Design the front of a sprayer's hood, which also shields the steering gear behind it. Heights are above ground; lengths run from the front ends of the chassis rails.

- Hood sides: inner faces 244 mm apart. Their front edges stand 23 mm behind the rail ends from 393 to 465 mm height, then slope back to 90 mm behind at 560 mm.
- Rail ends: 140 mm over both, from 95 to 135 mm high.
- A deck meets the hood sides at 405 mm.
- Steering parts reach to just under 10 mm behind the rail ends.
- Below 390 mm, stay within 75 mm of the centreline, clear of the turning tyres.
- A control panel, 232 x 100 mm, sits on the slope. Its M5 screws are at ±107 and ±36 mm, and its switches need 190 x 68 mm behind it.
- A 16 mm pin at 195 mm height and a screw at 215 mm, both on the centreline, go in from the front.
- The machine can push a post with 900 N.
- Outdoors, wet; 150 a year.

One laser-cut sheet of 3 mm S235 with three folds covers the hood's front and the steering. It is 244 mm wide at the hood and narrows below 393 mm to a tongue 140 mm wide, which clears the tyres and matches the rails. Two folds bring the tongue forward so that it passes ahead of the steering and welds flat onto the rail ends.

Between rails and deck about 270 mm is free. With both ends held by welds, 900 N at the worst height gives 4/27 x 900 x 0.27 = 36 N m. Over 210 mm³ that is 171 MPa, below yield.

An upright slot, 30 mm wide and 50 mm high, passes the pin and the driver for its screw. The slope has a 190 x 68 mm window and four 6.4 mm holes for pressed-in M5 nuts, so the panel comes off from outside.

CAD program (OpenSCAD, mm):

```openscad
// Hood nose. The slope carries the control panel; a narrow tongue runs down to the rails and guards the steering.
//
// +y is forward, with the rail ends at y = 520; z is the height above ground, and x = 0 the centreline.

$fn = 96;
eps = 0.01;

TYRE_R = 195;
AXLE_Z = TYRE_R;
PLATE = 3;
FLOOR_Z = 135;
BODY_HALF = 125;
INSIDE_HALF = BODY_HALF - PLATE;
RAIL = 40;
RAIL_FRONT = 520;
HOOD_BROW = 430;
HOOD_NOSE = 497;
HOOD_TOP = 560;
NOSE_Z = 465;
CHIN_Z = 393;
GUARD_HALF = 70;
GUARD_KNEES = [360, 315];
PANEL_WINDOW = [190, 68];
PANEL_SCREWS = [for (x = [-107, 107], y = [-36, 36]) [x, y]];
PIN_ACCESS = 30;
KEEPER_SCREW = 20;
CLINCH_HOLE = 6.4;
SIDES = [-1, 1];

guard = RAIL_FRONT + PLATE;
line = [
    [guard, FLOOR_Z - RAIL],
    [guard, GUARD_KNEES[1]],
    [HOOD_NOSE, GUARD_KNEES[0]],
    [HOOD_NOSE, NOSE_Z],
    [HOOD_BROW, HOOD_TOP]
];

function unit(v) = v / norm(v);

// The arc that rounds corner p, on the way from a to b.
function bend(a, p, b, radius, steps = 16) =
    let (
        u = unit(a - p),
        w = unit(b - p),
        half = acos(u * w) / 2,
        centre = p + unit(u + w) * radius / sin(half),
        start = p + u * radius / tan(half) - centre,
        from = atan2(start[1], start[0]),
        sweep = sign(cross(-u, w)) * (180 - 2 * half)
    )
    [for (i = [0:steps]) let (angle = from + sweep * i / steps)
        centre + radius * [cos(angle), sin(angle)]];

// The points with every inner corner rounded: left turns to radius left, right turns to radius right.
function rounded(points, left, right) =
    let (last = len(points) - 1)
    [
        points[0],
        for (i = [1:last - 1])
            let (turn = cross(points[i] - points[i - 1], points[i + 1] - points[i]))
            each bend(points[i - 1], points[i], points[i + 1], turn > 0 ? left : right),
        points[last]
    ];

// The points moved t to the left.
function shifted(points, t) =
    let (
        last = len(points) - 1,
        ways = [for (i = [0:last - 1]) unit(points[i + 1] - points[i])]
    )
    [for (i = [0:last])
        let (a = ways[max(i - 1, 0)], b = ways[min(i, last - 1)])
        points[i] + [-a[1] - b[1], a[0] + b[0]] * t / (1 + a * b)];

// The section of a bent sheet: t thick to the left of the points; the inside radius is t.
module folded(points, t) {
    near = rounded(points, 2 * t, t);
    far = rounded(shifted(points, t), t, 2 * t);
    polygon(concat(near, [for (i = [len(far) - 1:-1:0]) far[i]]));
}

module block(xs, ys, zs) {
    translate([min(xs), min(ys), min(zs)])
        cube([max(xs) - min(xs), max(ys) - min(ys), max(zs) - min(zs)]);
}

// Places children on the middle of the slope, with z out of the hood.
module on_slope() {
    translate([0, (HOOD_BROW + HOOD_NOSE) / 2, (HOOD_TOP + NOSE_Z) / 2])
        rotate([-atan2(HOOD_TOP - NOSE_Z, HOOD_NOSE - HOOD_BROW), 0, 0])
            children();
}

difference() {
    rotate([90, 0, 90])
        linear_extrude(2 * INSIDE_HALF, center = true)
            folded(line, PLATE);

    for (side = SIDES)
        block([side * GUARD_HALF, side * BODY_HALF], [HOOD_BROW, guard + eps], [0, CHIN_Z]);

    on_slope()
        translate([0, 0, -PLATE - eps])
            linear_extrude(PLATE + 2 * eps) {
                offset(r = 8) offset(delta = -8)
                    square(PANEL_WINDOW, center = true);
                for (p = PANEL_SCREWS)
                    translate(p) circle(d = CLINCH_HOLE);
            }

    // passes the 16 mm pin, and the driver for the screw above it
    translate([0, guard + eps, AXLE_Z])
        rotate([90, 0, 0])
            linear_extrude(PLATE + 2 * eps)
                hull()
                    for (z = [0, KEEPER_SCREW])
                        translate([0, z]) circle(d = PIN_ACCESS);
}
```
